This piece carries an excavator's coupler lugs on top of a sorting grapple and must come off when the lugs are damaged. From its centre, the flange below measures 516 in x and 540 in y, with holes for M20 bolts at y = ±246 (x = 0, ±115, ±234) and at x = ±234 (y = 0, ±123); above stand two lugs, 50 thick and 520 long in y, with inner faces at x = ±276, and a 20 thick cross wall between them from y = 35 to 55. A caught blade sends 160 kNm through the joint in any direction, outdoors, and 150 are needed a year.

A flat plate can do this: S355, 690 × 540 × 35, plasma cut. The width leaves 19 outside each lug for its weld.

Taken about the centre, 160 kNm puts up to 86 kN on a corner bolt, when it acts across the diagonal, well under an M20's preload. The plate bends between bolt row and lug, 42 apart. Each lug pulls 160/0.602 = 266 kN; if the lug keeps the plate from tilting, that is about 65 MPa through the holes. Fore and aft is worse: each lug then takes 80 kNm along its 520 and pulls 6 × 80/0.52² = 1775 kN/m at its end. In a plate of 20 that would be 1775 × 21/(20²/6) = 560 MPa even clear of the holes, and S355 yields at 345. So the plate is 35 thick, for about 185 MPa, or 255 through the holes. It needs bolts M20 × 100, 20 longer than a plate of 20 would, and I ask the joint's designer for them. I would test this spot first.

The torch cuts only the outline. The ten front and rear holes lie 24 from the edge and the six side holes 111. All are 22, too narrow for plasma in 35, so they are drilled. The corners have a radius of 8.

The part in build123d (millimetres):

```python
"""Coupler base."""

from build123d import *

CLEARANCE = {8: 9, 10: 11, 12: 13.5, 16: 17.5, 20: 22}
COVER_R = 8
FLANGE_L = 540
HEAD_BOLT_X, HEAD_BOLT_Y = (-234, -115, 0, 115, 234), (-246, -123, 0, 123, 246)
HEAD_W = 690
HEAD_T = 35  # the lugs' ends would bend a plate of 20
HEAD_BOLTS = [(x, y) for x in HEAD_BOLT_X for y in HEAD_BOLT_Y if abs(x) == HEAD_BOLT_X[-1] or abs(y) == HEAD_BOLT_Y[-1]]


def bolting_plate(width):
    """The outline of the coupler base, with drilled holes that match the head flange's."""
    with BuildSketch() as plate:
        RectangleRounded(width, FLANGE_L, COVER_R)
        with Locations(*HEAD_BOLTS):
            Circle(CLEARANCE[20] / 2, mode=Mode.SUBTRACT)
    return plate.sketch


with BuildPart() as base:
    extrude(bolting_plate(HEAD_W), HEAD_T)

result = base.part
```
